Coolant must stay out of a robot forearm that may be dipped under a metre of water, so each of its two side covers needs a seal in the 0.8 mm gap between cover and casting; that makes 800 a year. From the wrist axis, with x running back along the forearm, the joint's outline is a nose of R45 that widens to ±53 mm; the casting's rim is 8.5 mm wide and its face is solid from x = 216, while bolt heads stand in the way from x = 224. The cover's edge is 3.5 mm wide, with 12 mm bosses round its screws, and is solid from x = 216 to 223. Seven M3 cover screws pass the joint at (−41, 0), (30, ±42.5), (120, ±47.5) and (212, ±49).

A flat joint in oily water calls for NBR sheet, cut on a steel-rule die. A 1 mm sheet in the 0.8 mm gap is squeezed by a fifth.

The band follows the outline and is 8 mm wide, within the 8.5 mm rim. Between the screws the cover's edge squeezes the outer 3.5 mm of it. The screws pass through 3.4 mm notches that open outward, not through closed holes. Water that creeps down a screw therefore stays outside the seal. Round each screw the band bulges inward to a 5 mm radius, which leaves 3.3 mm of rubber inside the notch. The bulge overhangs the casting's rim by up to 0.9 mm, so at the tightest screws, those at x = 120, 2.4 mm of it is squeezed and seals.

At the rear a cross-bar from x = 210 to 223 closes the loop. It has 7 mm of bearing on the solid face and stops 1 mm short of the bolt heads.

CAD program (FreeCAD, mm):

```python
"""Forearm gasket."""

import math
import FreeCAD as App
import Part
from FreeCAD import Vector

GASKET = 1
CLEAR = {2.5: 2.7, 3: 3.4, 4: 4.5, 5: 5.5, 6: 6.6, 8: 9, 10: 11, 12: 13.5}


def polar(r, angle):
    return Vector(r * math.cos(math.radians(angle)), r * math.sin(math.radians(angle)), 0)


FORE_HIGH = 53
NOSE_R = 45
COVER_END = 228
FORK_OPEN = 216
FORE_OUTLINE = [(0, 0, NOSE_R), (140, 40 - FORE_HIGH, 40), (400, 40 - FORE_HIGH, 40), (400, FORE_HIGH - 40, 40), (140, FORE_HIGH - 40, 40)]
FORE_SCREWS = [(-41, 0, 180)] + [(x, s * z, s * 90) for s in (1, -1) for x, z in [(30, 42.5), (120, 47.5), (212, 49)][::s]]
SCREW_SIZE = 3
FORE_COVER_REBATE = (COVER_END - 5, 38, 8)  # over the heads of the fork's screws: from x, half width, depth


def tangents(circles, grow=0):
    """Start, middle and end of each circle's arc in an outline."""
    cs = [(Vector(x, y, 0), r + grow) for x, y, r in circles]
    out = [math.degrees(math.atan2((q - p).y, (q - p).x) - math.acos((r - s) / (q - p).Length)) for (p, r), (q, s) in zip(cs, cs[1:] + cs[:1])]
    return [(p + polar(r, a), p + polar(r, a + ((b - a) % 360) / 2), p + polar(r, b)) for (p, r), a, b in zip(cs, out[-1:] + out, out)]


def outline(circles, grow=0):
    arcs = tangents(circles, grow)
    edges = []
    for a, b in zip(arcs, arcs[1:] + arcs[:1]):
        edges.append(Part.Arc(*a).toShape())
        edges.append(Part.LineSegment(a[2], b[0]).toShape())
    return Part.Face(Part.Wire(edges))


def prism(face, height):
    return face.extrude(Vector(0, 0, height))


def notches(screws, r, height):
    """Round-ended slots from the screws out through the edge."""
    slots = []
    for x, y, way in screws:
        end = Vector(x, y, 0) + polar(10, way)
        slots.append(prism(outline([(x, y, r), (end.x, end.y, r)]), height))
    return slots


def up_to(x, height):
    """A block that keeps everything behind x."""
    return Part.makeBox(x + 100, 200, height, Vector(-100, -100, 0))


def gasket_blank(height):
    """The seal runs inside the screws, which pass through open notches."""
    window = prism(outline(FORE_OUTLINE, -8), height)
    window = window.common(up_to(FORK_OPEN - 6, height))
    window = window.cut(notches(FORE_SCREWS, SCREW_SIZE + 2, height))

    blank = prism(outline(FORE_OUTLINE), height)
    blank = blank.common(up_to(FORE_COVER_REBATE[0], height))
    blank = blank.cut(window)
    return blank.cut(notches(FORE_SCREWS, CLEAR[SCREW_SIZE] / 2, height))


thickness = GASKET

result = gasket_blank(thickness).removeSplitter()
Part.show(result)
```
